After winding, every slot of a motor's stator holds two coils of different phases, which must be kept apart and stopped from coming out through the slot's mouth. From the motor's axis, the slot's 0.5 mm lining has lips whose outer faces lie at 40 mm, square to each neighbouring tooth, with a gap of 3.6 to 3.9 mm between them; the coils begin at 40.6 mm and leave 0.77 mm between them along the slot's middle, out to 54 mm, and the lining's floor is at 54.3 mm. The piece goes in endways along a lining 106 mm long and works at 220 V near 130 °C. Twelve slots a motor make 120,000 a year.

One piece can do both jobs if its section is a T. It is drawn in PET and cut to 106 mm, the length of the lining.

The two wings are 0.5 mm thick and lie between the lining's lips and the coils, with 0.1 mm to spare. Together they span about 6.6 mm, so they cover the gap between the lips and cannot drop through it.

The blade is also 0.5 mm thick. In a space of 0.77 mm it has about 0.13 mm on each side, enough to slide in after winding.

It reaches 54.1 mm from the axis, which is past the coils and still about 0.2 mm short of the lining's floor. A blade that ended at 53.5 mm would leave the outermost half millimetre of the coils parted only by air and varnish.

PET is at its long-term limit near 130 °C, so this grade has to pass the heat test.

The part in build123d (millimetres):

```python
"""Slot wedge. Its wings shut the mouth of a slot, and its blade keeps the two phases in the slot apart."""

import math
from build123d import *

TEETH = 12
TOOTH_W = 13
SHOE_BACK = 39.5
LINER_T = 0.5
LINER_L = 106
WEDGE_PLAY, WEDGE_REACH = 0.3, 54.1  # the blade ends between the coils' end at 54 and the lining's floor at 54.3


def tan(degrees):
    return math.tan(math.radians(degrees))


def turn(point, degrees):
    c, s = math.cos(math.radians(degrees)), math.sin(math.radians(degrees))
    return (point[0] * c - point[1] * s, point[0] * s + point[1] * c)


def outline(points, plane=Plane.XY):
    """A face through (u, v) corners; a third number rounds that corner."""
    with BuildSketch(plane) as face:
        with BuildLine():
            Polyline(*[p[:2] for p in points], close=True)
        make_face()
        for p in points:
            if len(p) > 2:
                fillet(face.vertices().sort_by_distance((*p[:2], 0))[0], p[2])
    return face.sketch


SLOT_ANGLE = 180 / TEETH  # from a tooth to the middle of the next slot

under, over, tip, side = SHOE_BACK + LINER_T, SHOE_BACK + 2 * LINER_T, TOOTH_W / 2 + LINER_T + WEDGE_PLAY, -LINER_T / 2
slope = math.cos(math.radians(SLOT_ANGLE))
half = [turn((under, tip), -SLOT_ANGLE), turn((over, tip), -SLOT_ANGLE), (over / slope + side * tan(SLOT_ANGLE), side), (WEDGE_REACH, side)]
with BuildPart() as wedge:
    extrude(outline([(under / slope, 0), *half, *[(x, -y) for x, y in reversed(half)]]), LINER_L, dir=(0, 0, 1))

result = wedge.part
```
